- Need: 2,000 a year, one for each toy grabber hand worn by a child.
- This is the thumb's first segment, between palm and thumb tip. A twine on its palm side curls it across the palm.
- Datum: middle of the knuckle hinge line, x along the thumb, y away from the fingers.
- Knuckle hinge: through x = 0, turned 28° from square, so it lies further back on the +y side.
- Tip hinge: through x = 34, turned 2° the same way.
- Both hinges are a 0.2 mm tape glued over the whole back and trimmed to this part. It needs 8 mm free of material, centred on each hinge line.
- A guide straw lies on y = 0 from x = 8.5 to 26.5. Its glue feet are 9 wide and reach 1 mm past each end.
- The index finger's edge begins at x = 11.6, y = -20.8.
- The twine pulls 5 N; each hinge folds 90°.

Two hinges that are 26° out of parallel make this a lopsided four-sided plate. It is flat and lightly loaded, so 0.8 mm card cut by a steel-rule die does the job, and the die holds the angle between the hinges.

I make it 40 mm wide, 20 each side of the twine. That is as wide as the index finger allows, with 0.8 mm left, and a broad thumb gives an object more to rest against.

Both hinge edges stand 4 mm off their lines for the tape's bend. That leaves 35 mm of card along the outer side, but only 15.5 mm along the side next to the fingers.

The tight spot is the straw's rear glue foot. Its corner, at x = 7.5 and about 4 mm off the axis, still lands on card, because the slanted edge is at about x = 6.7 there.

The model, in CadQuery:

```python
"""Thumb base link."""

import math
import cadquery as cq

CARD = 0.8
GROOVE = 8  # a full fold strains the tape 1.8 %, and a finger's crease pushes back with 11 N mm a radian

width = 40
lengths = (34, 15)  # of its links, from crease to crease, from the knuckle out
skews = (28, 2)  # of its creases, from square


def cos(degrees):
    return math.cos(math.radians(degrees))


def tan(degrees):
    return math.tan(math.radians(degrees))


def crease_ends(k, past=0):
    """Where a line, so far past crease k, meets the digit's edges: little-finger side first, from the middle of the crease."""
    half, skew = width / 2, skews[k]
    return [(past / cos(skew) - y * tan(skew), y) for y in (-half, half)]


k = 0

near = crease_ends(k, GROOVE / 2)
far = [(lengths[k] + x, y) for x, y in crease_ends(k + 1, -GROOVE / 2)]
link = cq.Workplane("XY").polyline([near[0], *far, near[1]]).close().extrude(CARD)

result = link
```
